Visitors look an android in the eye from less than a metre, and a camera looks back through the pupil. The eyeball turns at least ±30° sideways and ±20° up and down about its centre, the datum, behind lids whose inside is a sphere of 13.3 mm radius. It is bonded to a carrier disc 19.7 mm across, which reaches from 3 mm behind the centre to 5 mm in front. The camera head is 3.9 mm across and 5 mm long, with its front 12.5 mm ahead of the centre; its thin lead comes through the disc 5.7 mm off the axis. A separate coloured iris, 11.6 mm across, has its flat back 10.5 mm ahead. The loads are negligible, and ten are needed a year.

What counts is a smooth white surface and a fine edge round the iris, so I print the ball in resin. At ten a year a mould would not pay.

The radius is 13 mm, which leaves 0.3 mm under the lids. The ball is cut off flat 3 mm behind its centre, level with the back of the carrier, and opened to 20 mm for the disc. The thinnest wall beside the disc is 1.8 mm.

In front of the disc a 14 mm pocket, 2.5 mm deep, gives the camera's lead room to come in from its off-centre hole. A 4.1 mm hole on the axis holds the camera.

The iris lies in an 11.7 mm recess. Between its floor and the pocket 3 mm of resin remains, enough to guide the camera and to glue against.

The model, in build123d:

```python
"""Eyeball."""

from functools import cache
from build123d import *

EYE_R = 13
Y = Vector(0, 1, 0)


def boss(at, along, d, length, mode=Mode.ADD):
    add(Solid.make_cylinder(d / 2, length, Plane(Vector(at), z_dir=along)), mode=mode)


def bore(at, along, d, depth):
    boss(at, along, d, depth, Mode.SUBTRACT)


IRIS_D, IRIS_Y = 11.6, -10.5


@cache
def make_eyeball():
    with BuildPart() as part:
        Sphere(EYE_R, rotation=(90, 0, 0))
        bore((0, 3, 0), Y, 30, 12)
        for d, y in ((20, -5), (14, -7.5), (4.1, -EYE_R)):
            bore((0, 3, 0), -Y, d, 3 - y)
        bore((0, IRIS_Y, 0), -Y, IRIS_D + 0.1, 4)
    return part.part


result = make_eyeball()
```
